Along the top of a toy robot's helmet runs a bright strip that senses a child's hand. The helmet's front and rear shells close on it from both sides and leave a slot 68.8 mm long, 11.7 mm wide toward its ends and 12.1 mm at the shells' seam, with walls that lean 0.6 degrees. Measured up from the centre of the head, ledges at 36.9 mm carry its two ends, from 28 mm before and behind the middle outward; the shells' inner skin is at 53 mm, 8 mm to either side of the middle, and their outside at about 56.5 mm beside the slot. A copper foil of 16 x 7.5 mm has to lie flat and close under the top. The strip must bear 110 N pressed down and 90 N pulled up, without tools to fit it. We need 50,000 a year.

Pressed down, the strip should stand on the ledges; pulled up, it should catch under the shells. So it is an arch of 47.5 mm outer radius whose ends stand at 37 mm, with a flange under its middle. The flange is 16 x 20 mm and 1.5 mm thick, and stands out 2.1 mm on each side, under the shells. At 45 N a side its root sees about 45 x 2.1 / 7.5 = 13 MPa, which ABS bears. Closing the shells is the whole fastening.

It is moulded in plating-grade ABS and chromed for the bright look. From below it is cored to walls of 1.3 mm and a roof of 1.7 mm, so that the show face doesn't sink. Under the top the core ends in a flat at 54.4 mm for the foil, 2.4 mm below the finger. The upper edges are rounded by 0.8 mm, for hands and for even plating.

The model, in build123d:

```python
"""Crown strip."""

import math
from build123d import *

DRAFT = 0.6  # degrees, the lean of the strip's walls
FAR = 60  # beyond every skin
STRIP_W, STRIP_L, STRIP_R, STRIP_Z, STRIP_ROUND = 11.4, 68.5, 47.5, 9.3, 0.8
STRIP_DEEP, STRIP_FOOT_Z, STRIP_FLANGE, CROWN_FOIL = 5.5, 37, (16, 20, 4), (7.5, 16, 54.4)


def slope(degrees):
    return math.tan(math.radians(degrees))


def drum(radius, axis_z):
    """A cylinder across the robot, with its seam at the bottom."""
    return Solid.make_cylinder(radius, 2 * FAR, Plane(origin=(-FAR, 0, axis_z), x_dir=(0, 0, -1), z_dir=(1, 0, 0)))


def crown_plug(grow):
    """The crown strip's outline as a plug from below, a little wider at the seam so that the shells draw off."""
    levels = []
    for z in (STRIP_FOOT_Z - 0.1, FAR + 20):
        half = STRIP_W / 2 + grow + (STRIP_R - z) * slope(DRAFT)
        end = (STRIP_L - STRIP_W) / 2
        with BuildLine(Plane.XY.offset(z)) as outline:
            for way in (1, -1):
                Polyline((way * half, -end), (way * (half + end * slope(DRAFT)), 0), (way * half, end))
                ThreePointArc((half, way * end), (0, way * (end + half)), (-half, way * end))
        levels.append(outline.wire())
    return Solid.make_loft(levels, ruled=True)


wide, long, deep = STRIP_FLANGE
with BuildPart() as room:
    add(crown_plug(-1.3))
    add(drum(STRIP_R - 1.7, STRIP_Z), mode=Mode.INTERSECT)
    split(bisect_by=Plane.XY.offset(CROWN_FOIL[2]), keep=Keep.BOTTOM)  # the electrode's flat
with BuildPart() as flange:  # lies under both shells
    with Locations((0, 0, STRIP_R)):
        Box(wide, long, 20)
    add(drum(STRIP_R - deep, STRIP_Z), mode=Mode.INTERSECT)
with BuildPart() as strip:
    add(crown_plug(0))
    add(drum(STRIP_R, STRIP_Z), mode=Mode.INTERSECT)
    fillet(strip.faces().sort_by(Axis.Z)[-1].edges(), STRIP_ROUND)
    add(flange.part)
    add([drum(STRIP_R - STRIP_DEEP, STRIP_Z), room.part], mode=Mode.SUBTRACT)
    split(bisect_by=Plane.XY.offset(STRIP_FOOT_Z))

result = strip.part
```
